Close the underside of a sheet guard on a gantry carriage as far as the moving parts allow.

Places are from the guard's middle line, plus to the right, and forward from its open back.

- The guard is a U of 2 mm sheet: 626 mm wide and 348 mm deep inside, its two front corners rounded by 43 mm inside. The part is welded into it.
- A ram with its rack, flags, buffer and cable chain passes down through this plane. Together they fill the space from −35 to +122 mm across and up to 320 mm forward.
- The guard must slide off forwards while all of these stay in place.
- Keep at least 5 mm from anything that moves.
- 60 a year.

The guard leaves forwards past a ram that stays put, so the opening cannot be a closed hole. It has to be a slot that is open at the back, and the part becomes a flat U.

I cut it by laser from 2 mm DC01, the same sheet as the guard, so the two weld evenly. The outline is 0.1 mm smaller than the guard's inside on each side, and its front corners follow the 43 mm radius. It drops in and places itself for welding.

The window is 326 mm deep, which leaves 6 mm in front of the chain and a strip 22 mm wide along the front. That strip ties the guard's two sides together. The window's sides stand at −50 and +130 mm: that leaves 15 mm beside the buffer, which bulges when it is struck, and 8 mm beside the flags. A window from −220 to +165 mm would clear them too, but it would leave 185 mm open beside the buffer and 43 mm beside the flags, where nothing passes. Its inner corners have a 12 mm radius, so no crack starts there when the cover is handled. The right one stands only 4.8 mm from the far corner of the space given, at +122 mm across and 320 mm forward. But only the chain reaches that far forward, and it ends at +93 mm, so the 5 mm are kept.

The model, in OpenSCAD:

```openscad
// Cover bottom.

$fn = 180;

COVER = [630, 350, 450, 2];  // wide, deep, high, thick
COVER_R = 45;
COVER_BOTTOM_WINDOW = [-50, 130, 326];  // left, right, deep

eps = 0.01;

// A rectangle from y = back to y = -deep, with its two front corners rounded.
module outline(left, right, deep, r, back = 0) {
    hull() {
        translate([left, r - deep])
            square([right - left, deep - r + back]);
        for (x = [left + r, right - r])
            translate([x, r - deep])
                circle(r);
    }
}

// Closes the guard's underside; open to the back, y = 0, so that the guard
// slides off forwards, which is -y, with ram and chain in place.
module cover_end(left, right, window) {
    half = COVER[0] / 2 - COVER[3] - 0.1;
    deep = COVER[1] - COVER[3] - 0.1;
    r = COVER_R - COVER[3];

    difference() {
        outline(-half, half, deep, r);
        outline(left, right, window, 12, back = eps);
    }
}

linear_extrude(COVER[3])
    cover_end(COVER_BOTTOM_WINDOW[0], COVER_BOTTOM_WINDOW[1], COVER_BOTTOM_WINDOW[2]);
```
